The dust drawer of a round robot vacuum cleaner slides out to the rear, +y. Design the latch that keeps it shut and that a thumb presses down. The origin is on the robot's axis at the floor.

- Deck above the drawer: z 72.5 to 74.7, with a slot 14 mm wide, from y = 150 to 156.2.
- Bin's rear wall: flat at y = 146, z 41 to 69.
- Rear panel: guides at x = ±25.25, with windows from z = 58.4 to 63.1 that can limit travel to 2.5 mm. Its skin has a radius of 170 mm at z = 68 and 163 mm at the deck's top, and leaves an opening for you. Its shelf, at z = 56, can be notched.
- Spring: 7 mm across, upright at (0, 155), from z = 56 to 70; 4 N, rising to 6 N when pressed.
- Upper tier: overhangs from z = 76 to a radius of 169.5 mm.

The latch must snap shut by itself and hold 5 N, the full drawer hanging down. 30,000 a year.

The thumb needs a ledge it can find under the overhang. Mine is 40 mm wide and reaches a radius of 173 mm, 3.5 mm past the upper tier. The rest of the latch, moulded in ABS, continues the panel's shoulder.

A barb 12 mm wide stands 1.8 mm into the deck's slot. The 2.5 mm stroke frees it with 0.7 mm to spare. Its front slopes, so pushing the drawer home presses the latch down. Two lugs in the panel's windows end the travel, and a peg centres the spring.

The barb's rear face leans forward, from y = 156 at its foot to 155.3 at its tip, 2.3 mm higher. An upright face at y = 156 would have 0.2 mm to the slot's end, but the latch has 0.3 mm of play toward the panel, and the deck pushes it that way as the drawer goes home, so the barb could stay caught under the deck, 0.1 mm short, with the drawer on its stop. The leaning face's tip has 0.9 mm to spare, or 0.6 mm with the play used up, and the drawer's 5 N presses the latch down with at most 5 x 0.7 / 2.3 = 1.5 N, against the spring's 4 N.

The thumb presses some 15 mm behind the spring, which tilts the latch. Guided by its body alone, over some 10 mm of wall, it would all but jam at a friction of 0.3, which would eat 2 x 0.3 x 15 / 10 = 0.9 of the push. Two legs down to z = 46 make the guide about 24 mm long, and the figure falls to 0.4.

The model, in CadQuery:

```python
"""Drawer latch."""

import math
import cadquery as cq

WALL, SHELL, RIB = 2, 2.2, 1.6
DRAFT, FINE, SHUT = 1, 0.6, 4  # degrees: walls; tall ribs and posts; edges along which the halves of a mould shut on each other
KNEE = 1.25
BODY_R = 170
BODY_Z = 19
SHOULDER_Z = 68
DECK_LOW = 72.5
DECK_TOP = 74.7
BODY_SKIN = [(BODY_R + 0.4, BODY_Z), (BODY_R - 0.2, SHOULDER_Z), (BODY_R - 7, DECK_TOP)]
BODY_ROOM = [(BODY_R + 0.4 - SHELL, BODY_Z), (BODY_R - 0.2 - SHELL, SHOULDER_Z - 1), (BODY_R - 7.9, DECK_LOW)]
PANEL_R = 161.8
BIN_HIGH = (-72, 72, 27, 146)
LATCH_X = 25
LATCH_Z = 61
LATCH_Y = 155
LEG_Y = (BIN_HIGH[3] + 0.3, BIN_HIGH[3] + 6.3)
LEG_Z = 46
THUMB_X = 20
THUMB_R = 173
THUMB_Z = (67, 69.4)


def spun(*profile):
    """A profile of (radius, z) turned about an upright axis; the seam lies at the rear."""
    return cq.Workplane("YZ").polyline(profile).close().revolve(360, (0, 0), (0, 1))


def plan(by):
    x, y0, y1 = LATCH_X - by, BIN_HIGH[3] + 0.3 + by, 180
    return (
        cq.Workplane("XY", origin=(0, (y0 + y1) / 2, LATCH_Z))
        .rect(2 * x, y1 - y0)
        .extrude(80 - LATCH_Z, taper=FINE)
    )


def under_thumb():
    r = BODY_ROOM[1][0] - 0.4
    low = THUMB_X + (THUMB_Z[0] - LATCH_Z) * math.tan(math.radians(SHUT))
    width = (
        cq.Workplane("XZ")
        .polyline([(-low, LATCH_Z), (low, LATCH_Z), (THUMB_X, THUMB_Z[0]), (-THUMB_X, THUMB_Z[0])])
        .close()
        .extrude(-200)
    )
    return spun((r - 0.1, LATCH_Z), (THUMB_R + 1.6, LATCH_Z), (THUMB_R + 1, THUMB_Z[0]), (r, THUMB_Z[0])).intersect(width)


def make_latch():
    r, roof = BODY_ROOM[1][0] - 0.3, DECK_LOW - 0.5
    latch = spun(
        (0, LATCH_Z), (r, LATCH_Z), (r - 0.1, 70.4), BODY_SKIN[2],
        (PANEL_R + 0.1, DECK_TOP), (PANEL_R, roof), (0, roof),
    ).intersect(plan(0))
    room = (
        spun((0, LATCH_Z), (r - RIB, LATCH_Z), (r - RIB - 0.1, roof - WALL), (0, roof - WALL))
        .intersect(plan(RIB))
        .edges("not <Z")
        .fillet(KNEE)
    )
    latch = latch.cut(room)

    # Ledge for the thumb
    low, top = THUMB_Z
    ledge = spun(
        (r - 1, low), (THUMB_R, low), (THUMB_R - 0.05, top - 0.6), (THUMB_R - 0.6, top), (r - 1, top)
    ).intersect(
        cq.Workplane("XY", origin=(0, 0, low)).box(2 * THUMB_X, 200, top - low, centered=(True, False, False))
    )
    latch = latch.union(ledge).cut(under_thumb())

    # Barb with its lead-in and a rear face that leans clear of the slot's end, lugs that end the travel, spring peg
    barb = (
        cq.Workplane("YZ")
        .polyline([
            (LATCH_Y - 4.2, roof), (LATCH_Y + 1, roof),
            (LATCH_Y + 0.3, roof + 2.3), (LATCH_Y - 0.4, roof + 2.3),
        ])
        .close()
        .extrude(6, both=True)
    )
    lugs = (
        cq.Workplane("XY", origin=(0, LATCH_Y - 1, LATCH_Z))
        .pushPoints([(s * (LATCH_X + 0.4), 0) for s in (1, -1)])
        .rect(2.8, 6)
        .extrude(2)
    )
    length = roof - 1 - (LATCH_Z + 1)
    peg = cq.Solid.makeCone(
        2.2, 2.2 - length * math.tan(math.radians(DRAFT)), length,
        cq.Vector(0, LATCH_Y, roof - 1), cq.Vector(0, 0, -1),
    )
    latch = latch.union(barb).union(lugs).union(cq.Workplane(obj=peg))

    # Legs lengthen its guide, so that the thumb can't cock it
    legs = (
        cq.Workplane("XY", origin=(0, sum(LEG_Y) / 2, LATCH_Z))
        .pushPoints([(s * (LATCH_X - RIB / 2), 0) for s in (1, -1)])
        .rect(RIB, LEG_Y[1] - LEG_Y[0])
        .extrude(LEG_Z - LATCH_Z, taper=FINE)
    )
    return latch.union(legs)


result = make_latch()
```
